- Leads three cables from a lifting deck, through a slot in a wall, to the moving end of an energy chain.
- Datums: the wall's bay-side face, the deck's underside, and the plane on which the chain's end bracket is mounted.
- Deck end plate: 12 mm thick, outer face 29 mm in front of the wall. Two holes for M4 lie 20 mm beyond the mounting plane, 28 and 54 mm up.
- Wall slot: from 14 mm on the cables' side of the plane to 6 mm beyond it. At either end of the lift it leaves heights of 11 to 77 mm free.
- Chain bracket: 27 mm wide, centred 28 mm behind the wall's face, two M3 screws 12 mm apart at 62.5 mm height.
- Cables of 6.5, 6.5 and 4 mm lie at heights of 24 to 37 mm.
- Pull of chain and cables: up to 20 N in any direction.
- 100 a year.

The slot allows 6 mm beyond the mounting plane, so whatever passes through must be thin there and can be tall. A 3 mm plate on edge fits, 52 mm high, from 18 to 70 mm above the deck's underside. That stays 7 mm inside the free height at both ends of the lift.

One bend gives it a 29 mm foot on the end plate. The leg is 71 mm long and ends just past the chain's bracket. The worst pull is sideways: 20 N at 57 mm is 1.1 N m, about 15 MPa on the 52 x 3 mm section, so mild steel is ample.

The thickness also earns its place as thread. M4 in the foot and M3 in the leg are tapped straight into the plate. The M4 screws come from the deck's side through the end plate, so no one has to hold a nut in the narrow gap before the wall. The cables lie along the flat of the leg. It is zinc plated.

The model, in CadQuery:

```python
"""Chain arm."""

import cadquery as cq

CARRIAGE_SIZE = (34, 28, 62)
CHAIN_Y = 28
CHAIN_END = 15
CHAIN_SCREWS = [(-6, 7.5), (6, 7.5)]
ARM_Z = (18, 70)
ARM_SCREWS = [(20, 28), (20, 54)]
DECK_SHIM = 1  # the deck slides in with this much room at each end, and shims fill it
MOUNT_T = 3


def make_chain_arm():
    """Stands on the front end plate, and takes the deck's cables through the wall to the chain's moving end."""
    foot = -CARRIAGE_SIZE[1] - DECK_SHIM
    end = CHAIN_Y + 14
    inside_bend = (MOUNT_T, foot + MOUNT_T, sum(ARM_Z) / 2)
    return (
        cq.Workplane("XY", origin=(0, 0, ARM_Z[0]))
        .polyline([
            (0, end),
            (0, foot),
            (29, foot),
            (29, foot + MOUNT_T),
            (MOUNT_T, foot + MOUNT_T),
            (MOUNT_T, end),
        ])
        .close()
        .extrude(ARM_Z[1] - ARM_Z[0])
        .edges("|Z and <X and <Y")
        .fillet(2 * MOUNT_T)
        .edges(cq.selectors.NearestToPointSelector(inside_bend))
        .fillet(MOUNT_T)
        .copyWorkplane(cq.Workplane("XZ", origin=(0, foot, 0)))
        .pushPoints(ARM_SCREWS)
        .hole(4, MOUNT_T)
        .copyWorkplane(cq.Workplane("YZ", origin=(0, CHAIN_Y, ARM_Z[1] - CHAIN_END)))
        .pushPoints(CHAIN_SCREWS)
        .circle(3 / 2)
        .cutBlind(MOUNT_T)
    )


result = make_chain_arm()
```
